- Barrel of the double-acting air cylinder that drives a vacuum gate valve. It must give 1.6 kN at 4.5 bar over 49.2 mm.
- Datum: centre of the foot; z up.
- Base: a boss fills the bore up to z 73.3; its top 2.5 mm is only 72 mm across, so that air from the lower outlet gets in round it. Its rubber ring, 76 mm across when free, sits at z 66 to 70 and enters from below.
- Piston: 15 mm high, underside at z 75.3 when shut.
- Cover: a pad stops the piston 6 mm below the barrel's top; the sealed spigot is 84.8 mm across and 5 mm deep.
- Tie rods: 9.5 mm, at (±36.5, ±36.5).
- −x face: a 4 mm pin on the piston's rod passes out, moving from z 12 to 61.2. It must not swing sideways. Switches and their housing mount here.
- +x face: solenoid valve, outlets at y 16, z 72.5 (under the piston) and z 93.5 (above it).
- Room along y: 100 mm. Air up to 7 bar, 80 °C.
- 400 per year.

Bore first: 75 mm gives 0.45 × 4,418 = 1.99 kN at the lowest supply, while 63 mm gives only 1.40 kN. The height is the sum of what stands inside: 73.3 + 2 + 15 + 49.2 + 6 = 145.5 mm.

The 102 × 88 mm section is extruded in 6063-T6, with four 10.2 mm channels for the tie rods. Their 8 mm slits open them to the outside, so the die needs no cores for them. The bore is honed and the barrel hard anodised.

- Up to z 64 the bore is widened to 76.6 mm. The base's ring then passes the pin's slot without touching its edges.
- The slot is 4.3 mm wide and guides the 4 mm pin.
- A 3 mm riser in the wall takes air to the top. The mouth is 7 mm deep and the spigot 5, so air enters through the 2 mm between.
- The mouth leaves the thinnest outer wall under pressure, 1.5 mm: 0.7 × 42.5 / 1.5 = 20 MPa.

CAD program (FreeCAD, mm):

```python
"""Cylinder."""

from math import acos, atan2, cos, degrees, dist, radians, sin, sqrt, tan
import FreeCAD as App
import Part
from FreeCAD import Vector

DRIVE_X = 40
PIVOT, LEVER_L, CRANK_L, CRANK_ANGLE, LONG_LINK, SHORT_LINK = (75, 521), 176, 39, 39, 110.2, 42
LEVER_OPEN, PAST_CENTRE = 179.5, 3
GATE_Z = 223
LUG_Z = 128
CYL_L = 102
CYL_W = 88
CYL_CORNER = (14, 10)
CYL_H = 145.5
CHANNEL_D = 10.2
SLIT_W = 8
TIES = [(x, y) for x in (-36.5, 36.5) for y in (-36.5, 36.5)]
CYL_BORE = 75
RELIEF_D = 76.6
MOUTH_D = 85
MOUTH_DEEP = 7
AIR_D, AIR_Y, AIR_ZS, AIR_RISER_R, AIR_SEAL = 3, 16, (72.5, 93.5), 40.1, (8, 1.15)
PORT_DEEP = 13
LEAD_IN = 0.6
BOX_SCREWS = [(y, z) for y in (-15, 15) for z in (10, 87)]
DRIVER_D = 4
DRIVER_Z = 12
GUIDE_SLOT_W = 4.3
SLOT_SPARE = 0.8
SWITCH_Y = 6.5
SWITCH_REACH = 7.5
SWITCH_HOLES = (5.25, 14.75)
SWITCH_LEAD = 2.2  # each roller lies so far beyond the stroke's end, and trips in its last 0.7
VALVE_SCREWS = [(5, 83), (28, 83)]
P_CLIP_Y, P_CLIP_Z = 7.5, 45  # hole for the standoff that carries a cable clip, beside the driving pin's slot


def polar(centre, radius, angle):
    return centre[0] + radius * cos(radians(angle)), centre[1] + radius * sin(radians(angle))


def heading(a, b):
    return degrees(atan2(b[1] - a[1], b[0] - a[0]))


def lever_angle(gate_z):
    """The lever's direction when the carriage's middle stands at that height."""
    lug = (0, gate_z + LUG_Z)
    span = dist(PIVOT, lug)
    return heading(PIVOT, lug) % 360 - degrees(acos((LEVER_L**2 + span**2 - LONG_LINK**2) / (2 * LEVER_L * span)))


def linkage(angle):
    """The pins (x, z) at the stem's eye, the crank, the lever's tip and the carriage's lug."""
    crank, tip = polar(PIVOT, CRANK_L, angle - CRANK_ANGLE), polar(PIVOT, LEVER_L, angle)
    eye = DRIVE_X, crank[1] + sqrt(SHORT_LINK**2 - (crank[0] - DRIVE_X) ** 2)
    return eye, crank, tip, (0, tip[1] - sqrt(LONG_LINK**2 - tip[0] ** 2))


DEAD_CENTRE = 180 + degrees(acos(PIVOT[0] / (LEVER_L + LONG_LINK)))
LEVER_NOW, LEVER_SHUT = lever_angle(GATE_Z), DEAD_CENTRE + PAST_CENTRE
EYE = linkage(LEVER_NOW)[0]
TO_OPEN, TO_SHUT = (linkage(a)[0][1] - EYE[1] for a in (LEVER_OPEN, LEVER_SHUT))
STROKE = TO_OPEN - TO_SHUT
SLOT_L = STROKE + DRIVER_D + 2 * SLOT_SPARE
RELIEF_H = DRIVER_Z + (STROKE + SLOT_L) / 2 + 0.2
AIR_RISER = (sqrt(AIR_RISER_R**2 - AIR_Y**2), AIR_Y)
SWITCH_PLACES = [(1, DRIVER_Z - SWITCH_LEAD), (-1, DRIVER_Z + STROKE + SWITCH_LEAD)]  # side and height of each roller: shut, open
SWITCH_SCREWS = [(s * (SWITCH_Y + 7), z + s * (SWITCH_REACH + h)) for s, z in SWITCH_PLACES for h in SWITCH_HOLES]
STANDOFF_PLACE = (P_CLIP_Y, P_CLIP_Z)


def turned(*points):
    """Revolves a half section of (radius, z) points about z."""
    section = Part.makePolygon([Vector(r, 0, z) for r, z in (*points, points[0])])
    return Part.Face(section).revolve(Vector(0, 0, 0), Vector(0, 0, 1), 360)


def barrel():
    """The barrel's outline with rounded corners, at full height."""
    x, y, (dx, dy) = CYL_L / 2, CYL_W / 2, CYL_CORNER
    points = [(x, dy - y), (x, y - dy), (x - dx, y), (dx - x, y), (-x, y - dy), (-x, dy - y), (dx - x, -y), (x - dx, -y)]
    outline = Part.makePolygon([Vector(*p, 0) for p in (*points, points[0])])
    body = Part.Face(outline).extrude(Vector(0, 0, CYL_H))
    return body.makeFillet(2, [e for e in body.Edges if e.BoundBox.ZLength > CYL_H / 2])


def relief():
    """The bore is wider than the base's seal as far as the driving pin's slot reaches"""
    return (RELIEF_D / 2 + 0.3, 0), (RELIEF_D / 2, 0.6), (RELIEF_D / 2, RELIEF_H), (CYL_BORE / 2, RELIEF_H + 1.8)


def side_hole(side, place, d, depth):
    """A hole into the right or left face; its place is (across, z) as seen from outside."""
    across, z = place
    return Part.makeCylinder(d / 2, depth, Vector(side * CYL_L / 2, side * across, z), Vector(-side, 0, 0))


right, left = 1, -1
bore, mouth, step, lead = CYL_BORE / 2, MOUTH_D / 2, CYL_H - MOUTH_DEEP, LEAD_IN / tan(radians(30))

cylinder = barrel()
for tie in TIES:  # slit channels for the tie rods
    channel = Part.makeCylinder(CHANNEL_D / 2, CYL_H)
    channel = channel.fuse(Part.makeBox(2 * CHANNEL_D, SLIT_W, CYL_H, Vector(0, -SLIT_W / 2, 0)))
    channel.rotate(Vector(0, 0, 0), Vector(0, 0, 1), heading((0, 0), tie))
    channel.translate(Vector(*tie, 0))
    cylinder = cylinder.cut(channel)

cylinder = cylinder.cut(turned((0, 0), *relief(), (bore, step - lead), (bore + LEAD_IN, step), (mouth, step),
                               (mouth, CYL_H - lead), (mouth + LEAD_IN, CYL_H), (0, CYL_H)))  # mouth, and lead-ins for the seals

# air to the top of the piston
cylinder = cylinder.cut(Part.makeCylinder(AIR_D / 2, CYL_H - AIR_ZS[1] + 1, Vector(*AIR_RISER, CYL_H), Vector(0, 0, -1)))
for z, depth in zip(AIR_ZS, (CYL_L / 4, CYL_L / 2 - AIR_RISER[0])):
    cylinder = cylinder.cut(side_hole(right, (AIR_Y, z), AIR_D, depth))
    cylinder = cylinder.cut(side_hole(right, (AIR_Y, z), *AIR_SEAL))
    # M5: the throttle, and over it a fitting when the solenoid valve stands apart for a bake
    cylinder = cylinder.cut(side_hole(right, (AIR_Y, z), 5, PORT_DEEP))

for side, places, d, depth in ((right, VALVE_SCREWS, 3, 8), (left, [*BOX_SCREWS, STANDOFF_PLACE], 3, 10), (left, SWITCH_SCREWS, 2, 6)):  # M3, M2
    for place in places:
        cylinder = cylinder.cut(side_hole(side, place, d, depth))

# guides the driving pin
x, r = -CYL_L / 2, GUIDE_SLOT_W / 2
low = DRIVER_Z + (STROKE - SLOT_L) / 2 + r
high = DRIVER_Z + (STROKE + SLOT_L) / 2 - r
slot = Part.Wire([
    Part.LineSegment(Vector(x, -r, low), Vector(x, -r, high)).toShape(),
    Part.Arc(Vector(x, -r, high), Vector(x, 0, high + r), Vector(x, r, high)).toShape(),
    Part.LineSegment(Vector(x, r, high), Vector(x, r, low)).toShape(),
    Part.Arc(Vector(x, r, low), Vector(x, 0, low - r), Vector(x, -r, low)).toShape(),
])
cylinder = cylinder.cut(Part.Face(slot).extrude(Vector(CYL_L / 4, 0, 0)))

result = cylinder
Part.show(result)
```
